Inside a scooter's wheel motor, the wound stator must stand still on a fixed axle while the rotor turns round it with 0.5 mm of air. This part joins the two. z runs outward along the axle from the stator's middle, in mm.

- Axle: Ø18.05 from z −2 to 15.5, against a Ø21 shoulder at z −2, with a Ø4 cross hole at z 8, running from 90° to 270°. A flat on the axle's inboard end faces 180°. A bearing starts at z 16.
- Stator: bore 66, z −12 to 12, fitted from the inboard end. A keyway 3 wide at 120° sets its teeth to the sensors. Coil ends stay outside radius 36.
- Sensor board: seat at z −16.8, two 2.9 tapping screws at radius 29.5, at 38° and 86°.
- Torque: 14 N m, reversing constantly.
- Heat from the windings.
- 40,000 a year.

The 0.5 mm air gap governs: the stator's seat must run true to the axle's bore. The part is die-cast in A380, which also conducts the windings' heat, and both fits are turned in one chucking.

The bore is 18 mm, a press fit on the axle. Because the torque keeps reversing, a 4 mm pin through hub and axle backs the press, with 14,000 / 18 = 780 N on each shear plane. The pin's hole runs on through the outer ring, so the pin can be driven in from outside.

The stator's seat is 66.08 mm, also a press fit. Its first 3.5 mm are turned down to 65.9 mm, so the core can be turned until it finds a 3 mm key before the press begins. A lip at z 12 stops it.

A 3 mm web with six 8 mm holes joins hub and ring. Two posts carry the sensor board.

CAD program (build123d, mm):

```python
"""Stator carrier. The press takes it by its cross holes and the axle by its flat, so that the holes for the pin line up."""

import functools
import math
from build123d import *

cast_r = 0.8
stator_bore = 66
stack = 24
key, key_angle, key_z, key_proud, pilot_l = (3, 6), 120, -9, 1.5, 3.5  # the key sets the teeth to the Hall latches
outer_bearing_z = 16
carrier_bore, carrier_z, carrier_lip_r, carrier_lip_top, pin_d, pin_z = 18, -2, 35.5, 17, 4, 8
hall_angle = 62
hall_z = -16.8
hall_screw_r = 29.5
hall_screw_angle = 24


def sin(angle):
    return math.sin(math.radians(angle))


def cos(angle):
    return math.cos(math.radians(angle))


def tan(angle):
    return math.tan(math.radians(angle))


def polar(r, angle):
    return r * cos(angle), r * sin(angle)


def hollow_corners(face):
    """The corners of a section that point into the metal."""
    found = []
    for corner in face.vertices():
        a, b = [(e % 0) if (e @ 0 - Vector(corner)).length < 1e-4 else -(e % 1) for e in face.edges() if e.distance_to(corner) < 1e-4]
        if a.get_angle(b) < 150 and not face.is_inside(Vector(corner) + (a + b).normalized() * 0.05):
            found.append(corner)
    return found


def turned(*points, blend=0.0):
    """A solid of revolution about z, from its (radius, z) corners; a casting's hollow corners are blended."""
    with BuildPart() as body:
        with BuildSketch(Plane.XZ) as section:
            with BuildLine():
                Polyline(*points, close=True)
            make_face()
            if blend:
                fillet(hollow_corners(section.face()), blend)
        revolve(axis=Axis.Z)
    return body.part


def post(at, root, tip, d, slope=0.0):
    """An upright boss or hole from z = root to z = tip, d across at its tip and drafted toward its root."""
    body = turned((0, root), (d / 2 + abs(tip - root) * tan(slope), root), (d / 2, tip), (0, tip))
    return Pos(*at) * body


carrier_windows = [polar(22, a) for a in range(2, 360, 60)]
carrier_posts = [polar(hall_screw_r, hall_angle + a * hall_screw_angle) for a in (-1, 1)]
carrier_d, pilot_r = stator_bore + 0.08, stator_bore / 2 - 0.05
carrier_seat = [(pilot_r - 0.3, -stack / 2), (pilot_r, 0.8 - stack / 2), (pilot_r, pilot_l - stack / 2), (carrier_d / 2, pilot_l + 0.5 - stack / 2), (carrier_d / 2, stack / 2)]
key_place = Rot(0, 0, key_angle) * Pos(stator_bore / 2 + key_proud, 0, key_z) * Rot(0, -90, 0)


@functools.cache
def carrier_casting():
    """Holds the stator on the axle."""
    bore, r, web = carrier_bore / 2, stator_bore / 2, carrier_z + 3
    with BuildPart() as carrier:
        add(turned((bore - 0.3, carrier_z), (bore - 0.8, outer_bearing_z - 2), (14, outer_bearing_z - 2), (14.5, web), (r - 4, web), (r - 3.4, carrier_lip_top), (carrier_lip_r - 0.2, carrier_lip_top), (carrier_lip_r, stack / 2 - 0.4),
                   (r + 0.8, stack / 2 - 0.4), (r + 0.3, -stack / 2), (r - 3.4, -stack / 2), (r - 3.9, carrier_z), blend=cast_r))
        add([post(at, carrier_z, hall_z, 5.8, 1.5) for at in carrier_posts])
        add([post(at, carrier_z - 0.01, web + 0.01, 8, 3) for at in carrier_windows], mode=Mode.SUBTRACT)
    return carrier.part


bore = carrier_bore / 2
with BuildPart() as carrier:
    add(carrier_casting())
    add(turned((0, carrier_z - 0.5), (bore + 1, carrier_z - 0.5), (bore, carrier_z + 0.5), (bore, 20), (0, 20)), mode=Mode.SUBTRACT)
    add(turned((carrier_seat[0][0], -13), *carrier_seat, (40, stack / 2), (40, -13)), mode=Mode.SUBTRACT)
    add(key_place * post((0, 0), 0, key[1], key[0]), mode=Mode.SUBTRACT)
    with Locations((0, 0, pin_z)):
        Cylinder(pin_d / 2, 80, rotation=(90, 0, 0), mode=Mode.SUBTRACT)
    add([Pos(*at, hall_z) * turned((0, -1), (1.25, -1), (1.25, 7), (0, 7.7)) for at in carrier_posts], mode=Mode.SUBTRACT)

result = carrier.part
```
